- Swivelling holder of the front roller of a 3.1 kg cleaning robot; 60,000 a year.
- Datum: floor level on the swivel axis.
- Swivel: a steel stem of 4 mm, pressed into this part, with its lower end 21.6 mm up. The body turns endlessly against a flat seat, 8 mm across, at 29.6 mm.
- It turns in a round well about 48 mm wide, roofed at 30 mm. The robot's underside is at 11 mm; under the nose a 40° chamfer raises the well's front edge to about 18 mm.
- Roller: 22 mm across and 22 wide, on a steel axle 3 × 28 mm. The axle is 11 mm behind the swivel axis and 11 mm up.
- The owner pulls roller and axle out by hand to clear hair, and pushes them back.
- The robot meets sills 15 mm high at 0.3 m/s; the body must ride up them.
- Load of a few newtons, or the whole weight when the nose lands on it.
- Dust, hair, wet floors.

Acetal slides on the seat without grease, shrugs off water and springs back, so one moulding can do bearing, shell and snap.

The body is a dome with 1.8 mm walls, 44.2 mm across at its rim, which leaves about 2 mm to the well. Its sole is 6.5 mm above the floor. Ahead of the roller a cone rises at 37° to more than 18 mm, so a 15 mm sill meets a ramp and lifts the nose.

The axle lies in two slots open at the bottom. Beside each stands a finger 1.25 mm thick, with a barb that narrows the 3.1 mm slot to 2.6. The 3 mm axle bends it by 0.4 mm over about 8.3 mm: 1.5 × 1.25 × 0.4 / 8.3² = 1.1% strain, which acetal takes again and again. The barbs slope both ways, so the roller pulls out.

The stem is gripped over 8 mm by a hole 0.08 mm undersize. The mould's core passes through windows in the cheeks to form the barbs, which saves slides.

CAD program (build123d, mm):

```python
"""Caster body."""

import math
from build123d import *

DRAFT = 1
RIB_DRAFT = 0.5
CASTER_R = 22
CASTER_TRAIL = 11
CASTER_ROLLER_R, CASTER_ROLLER_W, CASTER_UNDER, CASTER_AXLE_L = 11, 22, 6.5, 28
CASTER_SOLE_R, CASTER_RAMP = 17, 37  # from a flat round the roller, a cone rises to the front and rides up sills
CASTER_RIM, CASTER_AXLE_D, CASTER_FINGER, CASTER_FINGER_ROOT, CASTER_BARB = 20, 3, 1.25, 18, 0.5
CASTER_SEAT = 29.6
CASTER_SOCKET = 44
STEM_D = 4
STEM_FOOT = 21.6


def polar(r, angle, at=(0, 0)):
    return at[0] + r * math.cos(math.radians(angle)), at[1] + r * math.sin(math.radians(angle))


def outline(*points):
    """A sketch through the points; a point in a list is one that an arc passes on its way to the next."""
    edges, last, via = [], points[0], None
    for p in (*points[1:], points[0]):
        if isinstance(p, list):
            via = tuple(p)
            continue
        edges.append(Edge.make_three_point_arc(last, via, p) if via else Edge.make_line(last, p))
        last, via = p, None
    return Face(Wire(edges))


def rect(x0, x1, y0, y1, r=0):
    (x0, x1), (y0, y1) = sorted((x0, x1)), sorted((y0, y1))
    face = outline((x0, y0), (x1, y0), (x1, y1), (x0, y1))
    return face.fillet_2d(r, face.vertices()) if r else face


def notch(at, r, to, lean=3):
    """A U whose round end is about the point at, and whose flaring mouth lies at the height to."""
    way = 1 if to > at[1] else -1
    left, right = polar(r, 180 + way * lean, at), polar(r, -way * lean, at)
    flare = abs(to - left[1]) * math.tan(math.radians(lean))
    return outline(left, [at[0], at[1] - way * r], right, (right[0] + flare, to), (left[0] - flare, to))


def pad(sketches, root, tip, draft=DRAFT, on=Plane.XY, mode=Mode.ADD):
    """Extrudes sketches from root to tip, narrowing by the draft."""
    prisms = []
    for sketch in sketches if isinstance(sketches, list) else [sketches]:
        up = sketch.normal_at().Z > 0
        turn = Rotation(0 if up else 180, 0, 0)
        prism = extrude(sketch.moved(turn), amount=abs(tip - root), taper=draft, clean=False, mode=Mode.PRIVATE).solid().moved(turn)
        prisms.append((prism if up == (tip > root) else prism.mirror(Plane.XY)).moved(on.offset(root).location))
    add(prisms, mode=mode)


def pocket(sketches, mouth, floor, draft=DRAFT, on=Plane.XY):
    return pad(sketches, mouth, floor, draft, on, Mode.SUBTRACT)


def posts(points, d, root, tip, draft=RIB_DRAFT, on=Plane.XY, mode=Mode.ADD):
    """Round posts, d across at the tip."""
    wide = d / 2 + abs(tip - root) * math.tan(math.radians(draft))
    seats = [Plane(on.from_local_coords((*p, root)), x_dir=on.x_dir, z_dir=on.z_dir * (1 if tip > root else -1)) for p in points]
    add([Solid.make_cone(wide, d / 2, abs(tip - root), s) if draft else Solid.make_cylinder(d / 2, abs(tip - root), s) for s in seats], mode=mode)


def holes(points, d, mouth, floor, draft=0, on=Plane.XY):
    """Round holes, d across at the floor."""
    posts(points, d, mouth, floor, draft, on, Mode.SUBTRACT)


def turned(profile, at=(0, 0), start=0, arc=360, mode=Mode.ADD):
    """Revolves a profile of (radius, height) about the upright axis through at."""
    section = (Plane.XZ * outline(*profile)).moved(Location((*at, 0), (0, 0, start)))
    return revolve(section, Axis((*at, 0), (0, 0, 1)), arc, mode=mode)


def tan(angle):
    return math.tan(math.radians(angle))


SIDE = Plane.YZ  # sketches in (y, z), heights along x


def vault(section, x0, x1, root, tip):
    """A section (y, z) run along x, with drafted ends."""
    with BuildPart() as body:
        pad(section, x0 - 1, x1 + 1, 0, SIDE)
        pad(rect(x0, x1, -200, 200), root, tip, mode=Mode.INTERSECT)
    return body.part


def flipped(sketches):
    """The sketches and their twins on the other side of the body, across x = 0."""
    return [f for s in sketches for f in (s, s.moved(Rotation(0, 180, 0)))]


axle, half, rim = (CASTER_TRAIL, CASTER_ROLLER_R), CASTER_ROLLER_W / 2 + 0.4, CASTER_RIM
dome = lambda t: [(0, CASTER_UNDER + t), (15 - t / 2, CASTER_UNDER + t), [20 - t * 0.8, 10 + t * 0.6], (CASTER_R - t, 16), (CASTER_R + 0.1 - t, rim), (0, rim)]
cone = lambda t: [(0, 0), *((CASTER_SOLE_R + (z - CASTER_UNDER - t * math.hypot(1, tan(CASTER_RAMP))) / tan(CASTER_RAMP), z) for z in (0, CASTER_SOCKET)), (0, CASTER_SOCKET)]
with BuildPart() as body:
    turned(dome(0), start=-90)
    turned(cone(0), (0, CASTER_TRAIL), 90, mode=Mode.INTERSECT)
    with BuildPart(mode=Mode.SUBTRACT):
        turned(dome(1.8), start=-90)
        turned(cone(1.8), (0, CASTER_TRAIL), 90, mode=Mode.INTERSECT)
    with BuildPart(mode=Mode.PRIVATE) as arch:
        add(vault(notch(axle, CASTER_ROLLER_R + 2.6, 0, 1), -half - 3.8, half + 3.8, CASTER_UNDER + 1, 30))
        turned([*dome(0.8)[:-2], (CASTER_R - 0.75, rim), (CASTER_R - 0.9, 30), (0, 30)], start=-90, mode=Mode.INTERSECT)
        turned(cone(0.8), (0, CASTER_TRAIL), 90, mode=Mode.INTERSECT)
    add(arch.part)
    posts([(0, 0)], 7.4, CASTER_UNDER + 1, CASTER_SEAT)
    add(vault(notch(axle, CASTER_ROLLER_R + 0.8, 0, 1), -half - 0.1, half + 0.1, CASTER_UNDER - 1, 30), mode=Mode.SUBTRACT)
    # Each end of the axle lies in a slot that opens downward, behind a barbed finger: the roller pulls out by hand.
    (y, z), r, end = axle, CASTER_AXLE_D / 2 + 0.05, CASTER_AXLE_L / 2 + 0.1
    front = y - r - CASTER_FINGER
    barb = outline((y - r - 0.3, z - 3.4), (y - r + CASTER_BARB, z - 1.5), (y - r + CASTER_BARB, z - 1.2), (y - r - 0.3, z - 0.1))
    pocket(notch(axle, r, 0, 0.5), -end, end, 0, SIDE)
    slot = outline((half - 1, front - 1.2), (end + 1.3, front - 1.2), (end + 1.3, y - 0.6), (end - 0.1, y - 0.6), (end - 0.1, front), (half - 1, front))
    pocket(flipped([slot]), CASTER_UNDER, CASTER_FINGER_ROOT, 0.6)
    pocket(flipped([rect(half - 0.4, end + 1.15, y - r, y - 0.5)]), z - 0.5, 30, -0.6)  # the barbs are formed through these windows
    for s in (1, -1):
        pad(barb, s * (half + 0.4), s * (end - 0.2), 0, SIDE)
    holes([(0, 0)], STEM_D - 0.08, CASTER_SEAT, STEM_FOOT)

result = body.part
```
